- Carries the flight controller of a spraying drone above its power distribution board.
- Datum: the tray's centre; x across, y along.
- Stands on four M3 standoffs, 5.5 mm across flats, at x ±26, y ±36. Button-head M3 screws come from above.
- The controller, 46 x 73 x 18.5 mm and 85 g, is taped at the centre on a foam pad 40 x 28 mm.
- The board lies 12 mm below and carries 44 V.
- Power plugs stand round the tray, none nearer than 63 mm to its centre.
- Rotors shake the frame at 36 to 68 Hz; the controller holds gyros.
- Dry, under a cover.
- 300 a year.

The tray lies over a live board, so it should insulate. Phenolic laminate does. It is routed and drilled from sheet, with no tool to pay for.

The sheet is 3 mm thick for the gyros' sake. Taken as a beam 64 mm wide over the 72 mm between standoffs, at 7 GPa, a 1.5 mm tray would give 48 x 7,000 x 18 / 72³ = 16 N/mm, and with 85 g on it that rings at about 70 Hz, right where the rotors shake it at full throttle. At 3 mm the tray is eight times as stiff and rings near 200 Hz. It takes M3 x 8 screws.

The outline is 64 x 84 mm. That leaves 6 mm from each screw's centre to the edges, and the 6 mm corners run concentric with the holes. Its corners stay within 53 mm of the centre, clear of the plugs at 63 mm.

The four holes are 3.4 mm, so the screws go in even if the standoffs stand slightly off. The middle is left whole as a flat bed for the tape.

CAD program (CadQuery, mm):

```python
"""Controller tray."""

import cadquery as cq

CLEAR = {3: 3.4, 4: 4.5, 5: 5.5, 6: 6.6}
BOARD_HOLES = [(sx * 26, sy * 36) for sx in (1, -1) for sy in (1, -1)]
TRAY_W = 64
TRAY_L = 84
TRAY_T = 3  # at 1.5 it would ring with the rotors


def make_controller_tray():
    return (
        cq.Workplane("XY")
        .box(TRAY_W, TRAY_L, TRAY_T, centered=(True, True, False))
        .edges("|Z")
        .fillet(6)
        .cut(cq.Workplane("XY").pushPoints(BOARD_HOLES).circle(CLEAR[3] / 2).extrude(TRAY_T))
    )


result = make_controller_tray()
```
